In a gearless rotary module, this piece holds the rotor magnets on the shaft and spaces the two bearings. Heights z are along the axis.

Requirements:
- Shaft 17.005 mm, necked to 11 mm between z 65 and 79; key 3 mm wide around z 52.5, 12 mm long, top at radius 9.7 mm.
- Clamped between inner bearing rings of 19.9 mm outside diameter, at z 40.5 and z 92. The outer rings stand still.
- A fixed nut with a 23.2 mm bore surrounds it up to z 45.8, and its hub ends at z 46.
- 14 magnets, 40 x 5.9 x 2.35 mm, flat inside, at z 47.5 to 87.5, bonded under a sleeve of 31.9 mm bore and 32.2 mm outside. Allow 0.1 mm for glue.
- The stator's bore is 33 mm. The magnetic circuit closes through this piece.
- 3 Nm peak, 600 rpm.
- 400 a year.

The magnets need iron behind them, so the carrier is C45 steel, turned and reamed. Fourteen flats are then milled at 13.5 mm from the axis. Each is 6.2 mm wide for a 5.9 mm magnet. With the magnet and 0.1 mm of glue, that comes exactly to the sleeve's bore.

A 1 mm collar at the front sets the magnets' axial place. From z 59 to 85 the bore opens to 22.6 mm to save mass. The 2.2 mm of iron left carries half a magnet's flux: about 2.95 mm x 1 T / 2.2 mm = 1.3 T, below saturation.

The 17.03 mm bore slides over the ground shaft. Steps of 19.8 mm at both ends touch only the inner bearing rings. The nose behind the front one is 22 mm and clears the fixed nut by 0.6 mm.

The keyway is broached right through. At 3 Nm the key's flank carries about 33 MPa.

CAD program (CadQuery, mm):

```python
"""Rotor carrier."""

import math
import cadquery as cq

BORE_EDGE = 0.3
BEARING_BORE = 17
FRONT_BEARING_Z = 33.5
FRONT_BEARING_W = 7
REAR_BEARING_Z = 92
JOURNAL_D = 19.8
KEY_W = 3
KEYWAY_TOP = 9.9
STACK_Z = 47.5
STACK_L = 40
POLES = 14
FLAT_R = 13.5
ROTOR_D = 32.2
CARRIER_NOSE_D = 22
CARRIER_COLLAR_T = 1
RING_STEP = 0.5
CARRIER_RELIEF_D, CARRIER_RELIEF_Z = 22.6, (59, 85)

RING_NUT_Z = FRONT_BEARING_Z + FRONT_BEARING_W


def magnet_seats():
    return (
        cq.Workplane("XY", origin=(0, 0, STACK_Z))
        .polygon(POLES, 2 * FLAT_R / math.cos(math.pi / POLES))
        .circle(CARRIER_NOSE_D / 2)
        .extrude(STACK_L)
        .rotate((0, 0, 0), (0, 0, 1), 180 / POLES)
    )


CARRIER_BORE = BEARING_BORE + 0.03  # slides over the bearings' seats


def carrier_profile(body_d):
    """The rotor carrier's outside from rear to front; only the steps at its ends touch the bearings' inner rings."""
    step, nose, collar_z = JOURNAL_D / 2, CARRIER_NOSE_D / 2, STACK_Z - CARRIER_COLLAR_T
    return [(step, REAR_BEARING_Z), (step, REAR_BEARING_Z - RING_STEP), (nose, REAR_BEARING_Z - RING_STEP), (nose, STACK_Z + STACK_L),
            (body_d / 2, STACK_Z + STACK_L), (body_d / 2, STACK_Z), (ROTOR_D / 2, STACK_Z), (ROTOR_D / 2, collar_z),
            (nose, collar_z), (nose, RING_NUT_Z + RING_STEP), (step, RING_NUT_Z + RING_STEP), (step, RING_NUT_Z)]


def make_rotor_carrier():
    bore = CARRIER_BORE / 2
    profile = [*carrier_profile(2 * FLAT_R - 1), (bore + BORE_EDGE, RING_NUT_Z), (bore, RING_NUT_Z + BORE_EDGE), (bore, REAR_BEARING_Z - BORE_EDGE), (bore + BORE_EDGE, REAR_BEARING_Z)]
    relief_z0, relief_z1 = CARRIER_RELIEF_Z
    relief = (
        cq.Workplane("XY", origin=(0, 0, relief_z0))
        .circle(CARRIER_RELIEF_D / 2)
        .extrude(relief_z1 - relief_z0)
    )
    keyway = cq.Workplane("XY", origin=(0, 0, RING_NUT_Z)).box(
        KEYWAY_TOP, KEY_W, REAR_BEARING_Z - RING_NUT_Z, centered=(False, True, False)
    )
    return (
        cq.Workplane("XZ")
        .polyline(profile)
        .close()
        .revolve(360, (0, 0, 0), (0, 1, 0))
        .union(magnet_seats())
        .cut(relief)
        .cut(keyway)
    )


result = make_rotor_carrier()
```
